Design the arm that a quarter-turn latch swings under a frame to hold a robot's lid shut. All sizes run from the spindle's axis. Seen from above, the latch turns clockwise to lock. The spindle ends in an 8 mm square, 4.7 mm long, with an M5 thread in its end for a screw and an 18 mm washer. With the lid shut, the square's shoulder is 0.2 mm below the frame's flat underside, which starts 55.5 mm from the axis. Before latching, the seal holds the lid up to 1 mm high and loads the arm with 20 N. Someone may tug at the locked lid with 200 N. There is free space to 100 mm ahead and 35 mm below. It works outdoors; 100 a year are needed.

A 200 N tug at the tip sets the section, and the weakest place is across the square hole. In 5 mm S355, 26 mm wide, it has (26 − 8.2) × 5²/6 = 74 mm³, so 200 × 63 / 74 = 170 MPa, half the yield. The arm reaches 63 mm, which puts 7.5 mm of it under the flat of the frame.

The profile is laser-cut with 6 mm corners. A 10 degree ramp is then milled into the top face along the leading edge, over the outer 22 mm. It falls 2 mm, twice the height at which the seal holds the lid, so the arm always finds its way under and draws the lid down.

The hole is 8.2 mm square for an easy fit. At 5 mm the arm is thicker than the square is long, so the washer clamps the arm and not the spindle. Zinc plating keeps off rust.

CAD program (CadQuery, mm):

```python
"""Latch cam."""

import math
import cadquery as cq

SLIP = 0.2  # play of the square hole on the spindle
CAM_REACH, CAM_W, CAM_T, CAM_SQUARE = 63, 26, 5, 8
RAMP_ANGLE, RAMP_RISE, RAMP_L = 10, 2, 22  # the cam's leading edge draws the lid down


def tan(degrees):
    return math.tan(math.radians(degrees))


cam = (
    cq.Workplane("XY")
    .center((CAM_W / 2 - CAM_REACH) / 2, 0)
    .rect(CAM_REACH + CAM_W / 2, CAM_W)
    .extrude(CAM_T)
    .edges("|Z")
    .fillet(6)
    .faces(">Z")
    .workplane(origin=(0, 0, 0))
    .rect(CAM_SQUARE + SLIP, CAM_SQUARE + SLIP)
    .cutThruAll()
)

ramp = [(CAM_W / 2 - RAMP_RISE / tan(RAMP_ANGLE), CAM_T), (CAM_W / 2, CAM_T - RAMP_RISE), (CAM_W / 2, CAM_T)]
cam = cam.cut(cq.Workplane("YZ").workplane(offset=-CAM_REACH).polyline(ramp).close().extrude(RAMP_L))

result = cam
```
